A tilting trowel hangs in front of a carriage on two arms, one on each side wall. 600 are needed a year.

From the rear locating point, forward and up, in mm:

- The carriage has 10 mm reamed seats at (0, 0) and (50, 0), for shoulder screws.
- The trowel's pivot is at (164, -127). Its screw comes from the inner side with 13 mm of M8 thread.
- The trowel's back passes 21 from the pivot. Leaning back 21 degrees, it needs an adjustable stop square to it at (138, 0).
- An end plate slides on the arm's outer face, held by M6 screws at (146, -127) and (92, 1).
- A gas spring passes above +43.
- Loads: at the pivot 0.9 kN rearward with 0.7 kN upward; at the stop 0.4 kN.
- Wet mortar.

The 13 mm of pivot thread sets the thickness: 15 mm plate holds all of it. S235 is laser cut to an L, so the arm stays behind the trowel as it tilts. The two locating holes are reamed to 10 mm for the shoulder screws, which place the pivot; the plate is then tapped and zinc plated.

At the pivot the end is rounded to 15 mm, which leaves 6 mm to the trowel's back. The upper limb, about 26 mm high, stays well under the gas spring. M6 threads take the end plate's screws.

The upright leg is 22 mm wide. An M8 stop screw runs through it at 21 degrees, from a lobe at the rear, and leaves 7 mm of the thickness there. That is the weakest section. The pivot's load bends it with about 52 N m, which gives some 93 MPa against a yield of 235 MPa.

The part in build123d (millimetres):

```python
"""Trowel arm.

y runs forward and z up. The rear locating point is at y = 438, z = 402, and x = 0 is the middle of the thickness."""

from math import cos, radians, sin
from build123d import *

RIGHT = (1, 0, 0)
UP = (0, 0, 1)
DOWN = (0, 0, -1)
PIVOT_D = 10
PIVOT_AT = (602, 275)
TROWEL_COCKED = 21
TROWEL_T = 3
TROWEL_FACE = 24
TROWEL_BACK = TROWEL_FACE - TROWEL_T
ARM_T = 15
ARM_SCREWS = ((438, 402), (488, 402))
ARM_LEG = (523, 545)
ARM_TIP_R = 15
STOP_ARM = 128
STOP_LUG = 62
CHEEK_SCREWS = ((584, 275), (530, 403))


def at(x, y, z, way=UP, spin=0):
    """A place whose own z points along way; if that is level, its own y points up."""
    across = Vector(RIGHT) if way in (UP, DOWN) else Vector(UP).cross(Vector(way))
    return Location(Plane((x, y, z), x_dir=across, z_dir=way)) * Rot(0, 0, spin)


def turned(point, angle, origin=(0, 0)):
    """A point turned by angle and then moved to origin."""
    c, s = cos(radians(angle)), sin(radians(angle))
    return origin[0] + point[0] * c - point[1] * s, origin[1] + point[0] * s + point[1] * c


def on_stop_line(back, off=0):
    """A point on the stop screw's axis, back from the cocked trowel."""
    return turned((TROWEL_BACK - back, STOP_ARM + off), TROWEL_COCKED, PIVOT_AT)


(y0, z0), (py, pz) = ARM_SCREWS[0], PIVOT_AT
lobe = on_stop_line(STOP_LUG, 10)
with BuildPart() as arm:
    with BuildSketch(Plane.YZ):
        Polygon((y0, lobe[1]), lobe, on_stop_line(STOP_LUG, -14), (ARM_LEG[0], pz - ARM_TIP_R), (py, pz - ARM_TIP_R), (py, pz + ARM_TIP_R), (ARM_LEG[1] + 12, pz + ARM_TIP_R),
                (ARM_LEG[1], pz + ARM_TIP_R + 12), (ARM_LEG[1], z0), (ARM_LEG[1] - 12, 2 * z0 - lobe[1]), (y0, 2 * z0 - lobe[1]), align=None)
        with Locations(ARM_SCREWS[0]):
            Circle(z0 - lobe[1])
        with Locations(PIVOT_AT):
            Circle(ARM_TIP_R)
        for d, places in ((PIVOT_D, ARM_SCREWS), (8, (PIVOT_AT,)), (6, CHEEK_SCREWS)):
            with Locations(*places):
                Circle(d / 2, mode=Mode.SUBTRACT)
    extrude(amount=ARM_T / 2, both=True)
    with Locations(at(0, *on_stop_line(STOP_LUG), (0, *turned((-1, 0), TROWEL_COCKED)))):
        Hole(8 / 2, 36)

result = arm.part
```
